A two-pole 40 A circuit breaker has one moulded handle for each pole. This part joins the two so that both poles switch together, and it is what the finger moves.

- Datum: the handles' common pivot axis. Each handle ends in a shoulder 15.5 mm from it, 8 mm wide and 12 mm long along the axis.
- On each shoulder stands a tenon 4.8 mm wide, 8 mm long and 7.4 mm high. A 2.2 mm hole runs through it parallel to the axis, 3.7 mm above the shoulder. The tenons' centres are 24.6 mm apart.
- The handles swing 18° one way and 20° the other, over a case face 12 mm from the axis.
- Resetting takes about 22 N at the finger.
- Room: 48 mm along the axis, out to 35 mm from the axis.
- Indoors, up to 40 °C; it must not feed a flame.
- 30,000 a year.

Both handles must move as one, so play matters most in the direction of swing. The sockets are 5.0 mm wide there at the mouth, 0.1 mm a side over the tenons. Along the axis they are 8.4 mm at the mouth, 0.2 mm a side over the tenons; the draft takes 0.08 mm of that by the tenons' tops, which leaves 0.12 mm a side for the spread of the handles' spacing. They are 7.6 mm deep, so the cap seats on the shoulders and not on the tenons' ends.

A 2 mm rivet runs lengthwise through cap and tenons. Its heads lie in sinks 0.4 mm deep, below the surface that a finger touches. I mould the cap in flame-retardant PA6, which is tough enough to be riveted.

The cap is 8 mm wide, flush with the shoulders. At 20° its lower edge stands 15.5 cos 20° - 4 sin 20° = 13.2 mm from the axis, so it clears the case by 1.2 mm. Between the sockets I core out 15 x 4.8 mm; a solid middle would sink as it cools. The roof is 1.4 mm thick, or 1.3 mm under a shallow dimple.

The model, in FreeCAD:

```python
"""Handle tie. A cap that is riveted on the tenons of two handles; its open side is Y = 0."""

import math

import FreeCAD as App
import Part
from FreeCAD import Vector

DRAFT = 0.6  # degrees on mouldings
PLAY = 0.2  # on the diameter of moulded and punched pivots and seats
LATCH_DRAFT = 1.5
LATCH_FILLET = 0.4
POLE_PITCH = 25
POLE_UNDER = 0.2  # each half of a case is moulded under its share of the pitch, by its tolerance across the parting
POLE_HALF = POLE_PITCH / 2 - POLE_UNDER
HANDLE_STEM = 8
TENON_T, TENON_W, TENON_HIGH, TENON_CORNER = 4.8, 8, 7.4, 0.5
TIE_PIN, TIE_PIN_GRIP, TIE_SINK_D = 2, 35.4, 4.2
TIE_LONG, TIE_HIGH, TIE_DRAFT, TIE_CORE, TIE_DIMPLE, TIE_DIMPLE_DEEP = 36.5, 9, 2, 15, 4.5, 0.1
SIDES = (-1, 1)


def outline(wide, long, radius, level):
    """A closed outline with rounded corners."""
    x, y = wide / 2 - radius, long / 2 - radius
    corners = ((x, y, 0), (-x, y, 90), (-x, -y, 180), (x, -y, 270))
    arcs = [Part.makeCircle(radius, Vector(cx, cy, level), Vector(0, 0, 1), a, a + 90) for cx, cy, a in corners]
    edges = []
    for arc, following in zip(arcs, arcs[1:] + arcs[:1]):
        edges += [arc, Part.makeLine(arc.Vertexes[-1].Point, following.Vertexes[0].Point)]
    return Part.Wire(edges)


def drafted(wide, long, radius, high, fillet, draft=DRAFT):
    """A rounded block that stands on Y = 0 and narrows as it goes up, with its top edges rounded."""
    inset = high * math.tan(math.radians(draft))
    base = outline(wide, long, radius, 0)
    top = outline(wide - 2 * inset, long - 2 * inset, radius - inset, high)
    block = Part.makeLoft([base, top], True, True).rotated(Vector(0, 0, 0), Vector(1, 0, 0), -90)
    return block.makeFillet(fillet, [e for e in block.Edges if e.CenterOfMass.y > high - 0.01])


def cored_pocket(diameter, y, start, end):
    """A cast or moulded pocket, with draft and a rounded floor."""
    deep = abs(end - start)
    radius = diameter / 2
    direction = Vector(0, 0, 1 if end > start else -1)
    core = Part.makeCone(
        radius, radius - deep * math.tan(math.radians(LATCH_DRAFT)), deep, Vector(0, y, start), direction
    )
    return core.makeFillet(LATCH_FILLET, [e for e in core.Edges if abs(e.CenterOfMass.z - end) < 0.01])


tie = drafted(HANDLE_STEM, TIE_LONG, 1, TIE_HIGH, 0.5, TIE_DRAFT)

# sockets
tie = tie.cut(drafted(TENON_T, TIE_CORE, TENON_CORNER, TENON_HIGH + PLAY, 0.4))
socket = drafted(TENON_T + PLAY, TENON_W + 2 * PLAY, TENON_CORNER + PLAY / 4, TENON_HIGH + PLAY, 0.4)
for side in SIDES:
    tie = tie.cut(socket.translated(Vector(0, 0, side * POLE_HALF)))

# dimple
tie = tie.cut(
    Part.makeCylinder(TIE_DIMPLE / 2, TIE_DIMPLE_DEEP, Vector(0, TIE_HIGH - TIE_DIMPLE_DEEP, 0), Vector(0, 1, 0))
)

# pin hole and its sinks
tie = tie.cut(Part.makeCylinder((TIE_PIN + PLAY) / 2, TIE_LONG, Vector(0, TENON_HIGH / 2, -TIE_LONG / 2)))
for end in SIDES:
    tie = tie.cut(cored_pocket(TIE_SINK_D, TENON_HIGH / 2, end * TIE_LONG / 2, end * TIE_PIN_GRIP / 2))

result = tie
Part.show(result)
```
